This part closes the rear end of a turning housing and clamps a stack of rings in it, the last being a ball bearing's outer ring.

Take that ring's rear face as datum. The ring is 37 mm outside; touch it only outside 34 mm, because the bearing's shield lies within. The housing's end is 0.5 mm inward of the datum. It carries an external M44 x 1 thread, 7 mm long, and then steps up to 44.5 mm. A standing shaft passes through the middle, with a 28.6 mm collar from 2 to 3.8 mm outward of the datum. A fixed foot begins 9 mm outward; stay 3 mm clear of it.

Pressure loads the part with 160 N (1.5 bar over 37 mm). The housing turns either way at 60 rpm, in air at up to 80 °C. It is tightened from outside before the shaft goes in, and has to come off again for new bearings. Yearly need: 300.

The cap is a ring nut turned from 304. Its clamping face and thread are cut in one chucking, so that it presses square on the bearing.

The end wall is 3 mm thick, which leaves 6 mm to the fixed foot. Its bore is 30 mm and passes the collar with 0.7 mm all round. Inside 34 mm the face is cut back by 0.5 mm, so only the outer ring is pressed. The housing's end stays 0.5 mm away from the wall, and the skirt stops 0.5 mm short of the housing's step. The stack therefore takes the whole clamping force.

The skirt is 48 mm outside, 2 mm thick over the thread. Behind a 1.5 mm relief, 5.5 mm of thread engages, ample for 160 N. Two 2.5 mm holes on a 40 mm circle take a pin spanner. They lie just outside the bearing ring, so the pins cannot press on it. Nothing in the cap's shape keeps it from working loose as the housing turns either way. It is therefore fitted with one drop of low-strength locking compound on the thread, which the pin spanner can still break; a full ring of it would hold too hard for 2.5 mm pins. After each change of bearings the thread is cleaned and gets a fresh drop.

CAD program (CadQuery, mm):

```python
"""Cap. Z = 0 is its outer face and Z runs inward; the bearing ring's rear face, the brief's datum, is at Z = 3."""

import cadquery as cq

EDGE = 0.3  # broken edges
SHOULDER_D = 34
CAP_D, CAP_L, CAP_CHAMFER, CAP_BEVEL = 48, 10, 1, 1.5
CAP_WALL, CAP_BORE, PIN_HOLE_D, PIN_CIRCLE = 3, 30, 2.5, 40  # two holes for a pin spanner
CAP_THREAD_D = 44  # M44 x 1, fitted with one drop of low-strength locking compound
CAP_RELIEF = 1.5
PROUD = 0.5  # the stack stands this far out of the housing's end, so that the cap clamps it


cap = (
    cq.Workplane("XY")
    .circle(CAP_D / 2)
    .extrude(CAP_L)
    .faces("<Z").edges().chamfer(CAP_CHAMFER)
    .faces(">Z").edges().chamfer(CAP_BEVEL)
    .faces(">Z").workplane()
    .cboreHole(CAP_BORE, SHOULDER_D, CAP_L - CAP_WALL + PROUD)  # clears the bearing's shield
    .faces(">Z").workplane()
    .hole(CAP_THREAD_D, CAP_L - CAP_WALL)
)

# thread relief
relief = (
    cq.Workplane("XY", origin=(0, 0, CAP_WALL))
    .circle((CAP_THREAD_D + EDGE) / 2)
    .extrude(CAP_RELIEF)
)

cap = (
    cap.cut(relief)
    .faces("<Z").edges(cq.selectors.RadiusNthSelector(0)).chamfer(EDGE)
    .faces(">Z").edges(cq.selectors.RadiusNthSelector(0)).chamfer(EDGE)
    .faces("<Z").workplane()
    .polarArray(PIN_CIRCLE / 2, 90, 360, 2)
    .hole(PIN_HOLE_D, CAP_WALL)
)

result = cap
```
